Datum: the joint's axis on the plate's inner face, y along the arm.

- Carries the undriven side of a robot arm's shoulder and leads air from the joint into the arm.
- Bearing: 80 × 100 × 10 mm, on a fixed boss, reaching 10 mm into the plate. Its outer ring must be free to slide.
- Magnet ring: 68 mm outside, 4 mm thick, between 7 and 11 mm deep, with three M4 threads on a 58 mm circle.
- Arm's cheek: flat, from y = 68 to 112, with M6 threads at (±48, 82), (0, 97) and (±46, 99) and 10 mm air holes at (±15, 90).
- Air: arrives inside the bearing, round the magnet ring. 0.6 l/s must pass with a loss of a few tens of pascals.
- Load: 6.5 kN along the arm at peak.
- One a year.

Air sets the thickness. A ring-shaped gallery behind the bearing collects it, and four 6.8 mm drillings take it along the plate to two slots over the cheek's air holes. Together they offer 145 mm², so 0.6 l/s flows at about 4 m/s, a velocity pressure of 10 Pa. The drillings must pass behind the 10.5 mm deep bearing seat, and 20 mm of plate leaves 2 mm outside them. They start from the plate's end, where threaded plugs close them.

The bearing's seat is 100.02 mm, so the outer ring slides. There are no dowels: five M6 screws in 6.6 mm holes let the plate settle on the bearing before they are tightened. At 9 kN each and a friction of 0.15 they hold 6.8 kN, just above the peak.

The plate is milled from 6061-T6. Two small M4 taps reach the air way near its start and end, for leak tests. Set screws close them, and also the M8 hole on the joint's axis, which opens into the air too.

The part in OpenSCAD (millimetres):

```openscad
// Shoulder plate.

$fn = 180;
eps = 0.01;

SLIDING_BORE = 0.02;
LEAD_IN = 0.5;
DRUM_R = 78;
PLATE_T = 20;
PLATE_W = 132;
PLATE_L = 112;
PLATE_ROUND = 6;
NECK_ROUND = 25;
PLATE_SCREWS = [[-48, 82], [0, 97], [48, 82], [-46, 99], [46, 99]];
// the air's way across a joint, four drillings in the idle plate
CHANNEL_X = [11, 21];
CHANNEL_Y = [38, 90];
CHANNEL_Z = 14.5;
PLATE_GALLERY = [68, 98, 16];  // inner diameter, outer diameter, depth
MAGNET_PCD = 58;
MAGNET_START = 54;
// set screws in the shoulder plate: two taps for the leak test, and a tooling hole
PLATE_TAPS = [[39, -25], [CHANNEL_X[0], 83]];
PLATE_PLUG = [38, 83];
// pitch, tap drill, clearance, head
M4 = [0.7, 3.3, 4.5, 8];
M6 = [1, 5, 6.6, 11];
M8 = [1.25, 6.8, 9, 15];
BEARING_6816 = [80, 100, 10];  // bore, outside, width
SLIDING_SEAT = BEARING_6816[1] + SLIDING_BORE;

function polar(r, angle) = [r * cos(angle), r * sin(angle)];

function ring(pcd, count, start = 0) =
    [for (k = [0 : count - 1]) polar(pcd / 2, start + 360 * k / count)];

// Places for holes on the outer face.
module level(points)
    for (p = points) translate([p[0], p[1], PLATE_T]) children();

// Holes go down from z = 0.
module hole(d, depth)
    translate([0, 0, -depth]) cylinder(d = d, h = depth + eps);

// A hole that ends in the drill's point.
module pointed(d, depth)
    rotate_extrude()
        polygon([[0, -depth - 0.3 * d], [d / 2, -depth], [d / 2, eps], [0, eps]]);

// A blind thread, with the tap drill's run-on.
module tapped(m, d, depth) {
    hole(d, depth);
    hole(m[1], depth + 2 * m[0]);
}

module cleared(m, depth, sink) {
    hole(m[2], depth);
    hole(m[3], sink);
}

module slot(length, width)
    hull()
        for (s = [-1, 1])
            translate([s * (length - width) / 2, 0]) circle(d = width);

// A disc with its upper edge rounded.
module round_disc(r)
    rotate_extrude()
        polygon(concat(
            [[0, 0], [r, 0]],
            [for (a = [0 : 5 : 90])
                [r - PLATE_ROUND, PLATE_T - PLATE_ROUND] + polar(PLATE_ROUND, a)],
            [[0, PLATE_T]]));

// The hollow corner between the drum's disc and the straight side.
module neck() {
    x = PLATE_W / 2 + NECK_ROUND;
    y = sqrt(pow(DRUM_R + 1 + NECK_ROUND, 2) - x * x);
    reach = NECK_ROUND + 2 * PLATE_ROUND;
    translate([x, y, 0])
        difference() {
            linear_extrude(PLATE_T)
                polygon([[0, 0], [-reach, 0], -reach * [x, y] / norm([x, y])]);
            rotate_extrude()
                polygon(concat(
                    [[0, -eps], [NECK_ROUND, -eps]],
                    [for (a = [0 : 5 : 90])
                        [NECK_ROUND + PLATE_ROUND * (1 - cos(a)),
                         PLATE_T - PLATE_ROUND * (1 - sin(a))]],
                    [[NECK_ROUND + PLATE_ROUND, PLATE_T + eps], [0, PLATE_T + eps]]));
        }
}

// z = 0 is the inner face and y runs along the upper arm.
module plate_blank() {
    corner = PLATE_ROUND + 2;
    round_disc(DRUM_R + 1);
    hull()
        for (x = [-1, 1], y = [corner, PLATE_L - corner])
            translate([x * (PLATE_W / 2 - corner), y, 0]) round_disc(corner);
    for (s = [0, 1]) mirror([s, 0, 0]) neck();
}

// The bearing's seat with its lead-in, and the gallery behind it.
module bearing_seat() {
    seat = SLIDING_SEAT / 2;
    floor_z = BEARING_6816[2] + 0.5;
    inner = PLATE_GALLERY[0] / 2;
    outer = PLATE_GALLERY[1] / 2;
    depth = PLATE_GALLERY[2];
    rotate_extrude()
        polygon([
            [0, -eps], [seat + LEAD_IN + eps, -eps], [seat, LEAD_IN],
            [seat, floor_z], [outer, floor_z], [outer, depth],
            [inner, depth], [inner, 11], [0, 11]
        ]);
}

// The idle bearing floats in its seat. A gallery behind it and four drillings
// take the air to the arm's cheek, wide enough for 0.6 l/s.
module idle_plate()
    difference() {
        plate_blank();
        level(PLATE_SCREWS) cleared(M6, PLATE_T + eps, 6.5);
        bearing_seat();
        level(ring(MAGNET_PCD, 3, MAGNET_START)) cleared(M4, PLATE_T + eps, 4.5);
        level([[0, 0]]) hole(8, PLATE_T + eps);
        for (x = CHANNEL_X, s = [-1, 1])
            translate([s * x, PLATE_L, CHANNEL_Z])
                rotate([-90, 0, 0]) {
                    hole(8, 11);
                    pointed(M8[1], PLATE_L - CHANNEL_Y[0]);
                }
        for (s = [-1, 1])
            translate([s * (CHANNEL_X[0] + CHANNEL_X[1]) / 2, CHANNEL_Y[1], -eps])
                linear_extrude(PLATE_GALLERY[2] + eps) slot(20, 10);
    }

difference() {
    idle_plate();
    level(PLATE_TAPS) hole(4, PLATE_T - CHANNEL_Z);
    level([PLATE_PLUG]) tapped(M4, 4, 4);
}
```
